This is the starboard main leg of a 150 kg aircraft, and it has to spring as well as carry. Measure from the aircraft's centreline and the ground. Under the belly, at a mid-height of 521 mm, it is held by four M8 bolts 35 and 100 mm out, in pairs 60 mm apart fore and aft; a clamp plate below reaches 120 mm out. The wheel's middle is 605 mm out, with its 15 mm axle 107.5 mm up and 35 mm aft of the bolts' middle. A 6 mm brake pin sits 26 mm above the axle, and the brake's seat is 48.5 mm inboard of the wheel's middle. A 3 g landing puts 2.2 kN up through the wheel. The port leg starts 2 mm beyond the centreline. Build 65 a year for outdoor use.

One curved leaf can be both leg and spring, with no pivot or seal to maintain. It runs level under the belly, bends down on a 335 mm radius and ends in an upright foot for axle and brake pin.

Bending peaks at the outer bolts, 505 mm from the wheel. There the leaf is 120 mm wide less two 9 mm holes, and at 15 mm thick it sees 2,207 × 505 / 3,825 = 291 MPa. That is past the yield of 6061, so I use 7075-T6 plate, at about 500 MPa. At 12 mm thick it would reach 455 MPa.

The moment falls toward the wheel, so the width tapers to 50 mm by 60° round the arch. Only the front edge tapers, which brings the axle 35 mm aft.

The plate is cut oversize, rolled, and then milled along both edges. Edges are chamfered and the faces polished, as scratches start cracks in a spring.

The model, in CadQuery:

```python
"""Starboard main leg. The same blank as the port leg's, rolled the other way.

x runs outboard from the centreline, y forward from the bolts' middle, z up from the ground.
The functions draw the port leg, where y runs aft; the mirror at the end turns it."""

import math
import cadquery as cq

CLEAR = {3: 3.4, 4: 4.5, 5: 5.5, 6: 6.6, 8: 9}  # ISO 273 clearance holes
TYRE = (215, 70, 27)
AXLE_Z = TYRE[0] / 2
AXLE_D = 15
LEG_T, LEG_R, LEG_X, LEG_Z, LEG_START, LEG_END, LEG_EDGE = 15, 335, 549, 521, 2, 85, 0.5
LEG_W, LEG_FOOT_W, LEG_TAPER = 120, 50, 60  # the front edge tapers from the clamp to so many degrees round the arch
LEG_SWEEP = (LEG_W - LEG_FOOT_W) / 2
LEG_BOLTS = [(x, y) for x in (35, 100) for y in (-30, 30)]
GEAR_PLATE = (240, 90, 12)
BRAKE_PIN = 26
LEG_FOOT_HOLES = [(AXLE_D + 0.5, AXLE_Z), (6.2, AXLE_Z + BRAKE_PIN)]


def sin(degrees):
    return math.sin(math.radians(degrees))


def cos(degrees):
    return math.cos(math.radians(degrees))


LEG_KNEE = LEG_X - LEG_R  # where the arch begins


def leg_station(angle):
    """The plane across the leg, so far round its arch. Its sketch axes point aft and outward."""
    return cq.Plane(
        origin=(LEG_KNEE + LEG_R * sin(angle), 0, LEG_Z - LEG_R * (1 - cos(angle))),
        xDir=(0, 1, 0),
        normal=(cos(angle), 0, -sin(angle)),
    )


def leg_front(angle):
    """y of the leg's front edge there."""
    level = LEG_KNEE - GEAR_PLATE[0] / 2
    return 2 * LEG_SWEEP * min(1, (level + LEG_R * math.radians(angle)) / (level + LEG_R * math.radians(LEG_TAPER))) - LEG_W / 2


def make_port_main_leg():
    """Arched, tapered leaf spring."""
    half = LEG_T / 2
    leg = (
        cq.Workplane("XZ")
        .moveTo(LEG_START, LEG_Z + half)
        .lineTo(LEG_KNEE, LEG_Z + half)
        .tangentArcPoint((LEG_X + half, LEG_Z - LEG_R), relative=False)
        .lineTo(LEG_X + half, LEG_END)
        .lineTo(LEG_X - half, LEG_END)
        .lineTo(LEG_X - half, LEG_Z - LEG_R)
        .tangentArcPoint((LEG_KNEE, LEG_Z - half), relative=False)
        .lineTo(LEG_START, LEG_Z - half)
        .close()
        .extrude(LEG_W / 2, both=True)
    )

    # the front edge: straight to the knee, ruled round the arch, then parallel to the foot
    wedge = (
        cq.Workplane("XY", origin=(0, 0, LEG_Z))
        .polyline([(GEAR_PLATE[0] / 2, -LEG_W / 2), (LEG_KNEE, -LEG_W), (LEG_KNEE, leg_front(0))])
        .close()
        .extrude(LEG_T, both=True)
    )
    sections = [
        cq.Workplane(leg_station(angle))
        .moveTo((leg_front(angle) - LEG_W) / 2, 0)
        .rect(leg_front(angle) + LEG_W, 2 * LEG_T)
        .val()
        for angle in range(0, LEG_TAPER + 1, 10)
    ]
    arch = cq.Solid.makeLoft(sections, True)
    foot = (
        cq.Workplane(leg_station(LEG_TAPER))
        .moveTo((leg_front(LEG_TAPER) - LEG_W) / 2, (LEG_T - LEG_R) / 2)
        .rect(leg_front(LEG_TAPER) + LEG_W, LEG_T + LEG_R)
        .extrude(LEG_Z)
    )
    leg = leg.cut(wedge).cut(cq.Workplane(obj=arch)).cut(foot)

    # the long edges of both sides, and all round the two ends
    ends = leg.faces("<X or <Z").edges()
    leg = (
        leg.faces()
        .filter(lambda face: abs(face.normalAt().y) > 0.9)
        .edges()
        .filter(lambda edge: edge.Length() > 2 * LEG_T)
        .add(ends)
        .chamfer(LEG_EDGE)
    )

    bolts = (
        cq.Workplane("XY", origin=(0, 0, LEG_Z - LEG_T))
        .pushPoints(LEG_BOLTS)
        .circle(CLEAR[8] / 2)
        .extrude(2 * LEG_T)
    )
    leg = leg.cut(bolts)
    for d, z in LEG_FOOT_HOLES:
        leg = leg.cut(
            cq.Workplane("YZ", origin=(LEG_X - LEG_T, 0, 0))
            .moveTo(LEG_SWEEP, z)
            .circle(d / 2)
            .extrude(2 * LEG_T)
        )
    return leg


result = make_port_main_leg().mirror("XZ")
```
